Please design the catch that lets a breaker pole open even when its lever is held on. It sits on a carrier, and a trip lever's tooth holds it. Positions are (forward, up) from its pin, contacts closed.

- Pin: 2.5 mm, its head 3.3 mm off the carrier.
- Link: a 1.8 mm wire leg at (-1.4, -2.8), pushing 52 N straight up.
- Tooth: 3 mm wide, its tip at (-7.2, -4.1), 8.3 mm from the pin; its face lies on a line through the pin. It may carry about 8 N, and needs 0.7 mm of overlap.
- Carrier: a curved slot 2.8 mm wide and deep, 7 mm from the pin and below it. Its round ends are centred at (-6.3, -3.1) and (-0.8, -7.0), and must limit the swing.

Once released, the catch turns 52°, its held end rising. Until the lever is down again it must keep the tooth pushed aside. Flame class V0; 400,000 a year.

The tooth's tip is at 8.3 mm and needs 0.7 mm of overlap, so the catch's nose is at 9 mm. The link passes 1.4 mm from the pin, and the tooth gets 52 x 1.4 / 9 = 8 N.

The nose's face points at the pin, like the tooth's, so they meet flat. Behind it the edge follows a 9 mm arc for 62°. The catch turns only 52°, so the tooth rides on this arc and stays aside until the reset.

A 2.2 mm peg reaches 1.8 mm into the carrier's slot and stops the swing both ways. The body is 3 mm thick and turns freely in its 3.3 mm gap, on a 2.6 mm bore.

In its 1.9 mm eye the wire presses with about 52 / (1.8 x 3) = 10 MPa, which PA6-GF30 V0 can carry. It is injection moulded and gated at the hub, so the latch face stays clean.

The part in CadQuery (millimetres):

```python
"""Catch. The link's 52 N pass 1.4 from its pin, so its nose puts only 8 N on the trip lever's tooth. The arc behind the nose holds the trip lever aside until the breaker's own lever is down.
Drawn latched: X forward and Y up from its pin, with the carrier's face at Z = 16."""

from math import acos, atan2, cos, degrees, radians, sin
import cadquery as cq

PIN_D = 2.5
LINK_D = 1.8
LINK_EYE = cq.Vector(10.3, -5.1)
CATCH_PIN = cq.Vector(11.7, -2.3)
CARRIER_Z = 13.2
LEVER_Z = 16.2
LEVER_T = 3.2
BOSS_D = 4.6
POST_D = 2.2
NOSE_R = 9


def turned(point, angle):
    c, s = cos(radians(angle)), sin(radians(angle))
    return cq.Vector(point.x * c - point.y * s, point.x * s + point.y * c)


def bearing(vector):
    return degrees(atan2(vector.y, vector.x))


def knee(a, length_a, b, length_b):
    """Where two bars that are pinned at a and b meet."""
    span = (b - a).Length
    return a + turned(cq.Vector(length_a, 0), bearing(b - a) - degrees(acos((length_a**2 + span**2 - length_b**2) / (2 * length_a * span))))


LATCH = knee(cq.Vector(), (CATCH_PIN.Length**2 - NOSE_R**2) ** 0.5, CATCH_PIN, NOSE_R)  # here the catch's nose pushes straight at the trip lever's axis, from which LATCH, LINK_EYE and CATCH_PIN are measured

PEG = turned(cq.Vector(7, 0), -104)  # under the catch; a slot in the carrier ends its swing both ways

cam = [turned(LATCH - CATCH_PIN, angle) for angle in (0.1, 30, 62)]
cam = [(p.x, p.y) for p in cam]
eye = LINK_EYE - CATCH_PIN
thickness = LEVER_T - 0.2

boss = cq.Workplane("XY", origin=(0, 0, LEVER_Z)).circle(BOSS_D / 2).extrude(thickness)
pin_hole = cq.Workplane("XY", origin=(0, 0, LEVER_Z)).circle(PIN_D / 2 + 0.05).extrude(thickness)
link_hole = (
    cq.Workplane("XY", origin=(0, 0, LEVER_Z))
    .center(eye.x, eye.y)
    .circle((LINK_D + 0.1) / 2)
    .extrude(thickness)
)
peg = (
    cq.Workplane("XY", origin=(0, 0, CARRIER_Z + 1))
    .center(PEG.x, PEG.y)
    .circle(POST_D / 2)
    .extrude(LEVER_Z - CARRIER_Z - 1)
)

catch = (
    cq.Workplane("XY", origin=(0, 0, LEVER_Z))
    .moveTo(*cam[0])
    .threePointArc(cam[1], cam[2])
    .lineTo(2, -1)
    .lineTo(0, 0)
    .close()
    .extrude(thickness)
    .union(boss)
    .cut(pin_hole)
    .cut(link_hole)
    .union(peg)
)

result = catch
```
